- Job: take torque from a conveyor drum and drive a flat-wire steel belt wrapped half round it. One per position; 400 a year.
- Datum: drum axis.
- Shell: 126.3 mm diameter, steel. It must slide on by hand.
- Key: 12 mm wide, 40 mm long, square-ended, lying along the shell in line with the neighbours' keys. Its top is 68.15 mm from the axis. It lies loose in a pocket 3 mm deep and is laid in just before its own sprocket goes on, so a sprocket passes only empty pockets on the way to its place.
- Belt: 13.5 mm pitch, 9.5 mm thick, cells 14.25 mm across. Its top face runs at 86 ± 1 mm from the axis, with nothing above it.
- Load: 380 N belt pull, either direction.
- Movement: at least 2.5 mm each way along the key, with a stop at one end, all within 65 mm.
- Teeth must line up with its neighbours' when it is turned end for end.
- Surroundings: 4 to 45 °C, chlorinated wash, food contact, no lubricant.
- Shop: lathe and three-axis mill, no indexer; at most 1,500 euros for tooling.

Belt height fixes the tooth count: 38 teeth on a 153.5 mm root diameter put the top face at 86.25 mm, while 37 or 39 would miss the band.

UHMW polyethylene runs dry on steel and withstands chlorine, which attacks acetal. It is turned from tube, then each row is milled from its own end, so the flanks run parallel to the axis.

The plastic shrinks in the cold, so the 127 mm bore starts with 0.7 mm clearance and keeps about 0.3 mm at 4 °C.

Two rows halve the tooth load to 190 N each. They stand two cells apart, at 28.5 mm, which leaves an open band to rinse.

The keyway is 12.3 mm wide and 46 mm long: 3 mm of travel each way, then a 4.8 mm closed end as the stop. It is centred under a tooth, so the teeth line up either way round. At least 6.1 mm of wall remains over it.

CAD program (build123d, mm):

```python
"""Sprocket."""

from math import radians, tan
from build123d import *

BORE_D = 127
SLEEVE_D = 152.4
WIDTH = 50.8
EDGE_R = 1.5
TIP_D = 171.5
ROW_PITCH = 28.5  # two cells of the belt
ROW_BASE = 9
SIDE_ANGLE = 9
FOOT_R = 1
TEETH = 38
ROOT_D = 153.5  # the root lands stand just proud of the sleeve
ROOT_GAP = 5
FLANK_ANGLE = 21
ROOT_R = 1.6  # an end mill rounds the root corners
KEY_WIDTH, KEY_HEIGHT, KEY_LENGTH = 12, 8, 40
KEY_POCKET = 3  # depth in the shell; the key stands 5 proud
FLOAT = 3  # each way along the drum
KEYWAY_WIDTH = KEY_WIDTH + 0.3
KEYWAY_LENGTH = KEY_LENGTH + 2 * FLOAT
KEYWAY_DEPTH = KEY_HEIGHT - KEY_POCKET + 1.5
KEYWAY_R = 2.5  # the corners keep the key down in its pocket
WALL = (SLEEVE_D - BORE_D) / 2
ROW_HEIGHT = (TIP_D - SLEEVE_D) / 2

with BuildSketch() as gap:
    mouth = ROOT_GAP + 2 * ROW_HEIGHT * tan(radians(FLANK_ANGLE))
    Trapezoid(mouth, ROW_HEIGHT, 90 - FLANK_ANGLE, rotation=90)
    fillet(gap.vertices().group_by(Axis.X)[0], ROOT_R)

with BuildPart() as sprocket:
    # Sleeve with two tapered ridges
    with BuildSketch(Plane.XZ) as section:
        with Locations(((BORE_D + WALL) / 2, 0)):
            RectangleRounded(WALL, WIDTH, EDGE_R)
        with Locations(((SLEEVE_D + ROW_HEIGHT) / 2, 0)), GridLocations(0, ROW_PITCH, 1, 2):
            Trapezoid(ROW_BASE, ROW_HEIGHT, 90 - SIDE_ANGLE, rotation=-90)
        feet = section.vertices().group_by(Axis.X)[-2].sort_by(Axis.Y)[1:-1]
        fillet(feet, FOOT_R)
    revolve(axis=Axis.Z)

    # Tooth gaps, in line through both ridges
    with BuildSketch():
        with PolarLocations((ROOT_D + ROW_HEIGHT) / 2, TEETH):
            add(gap.sketch)
    extrude(amount=WIDTH / 2, both=True, mode=Mode.SUBTRACT)

    # Keyway
    with BuildSketch(Plane.XY.offset(-WIDTH / 2)):
        with Locations((0, -BORE_D / 2)):
            RectangleRounded(KEYWAY_WIDTH, 2 * KEYWAY_DEPTH, KEYWAY_R)
    extrude(amount=KEYWAY_LENGTH, mode=Mode.SUBTRACT)

result = sprocket.part
```
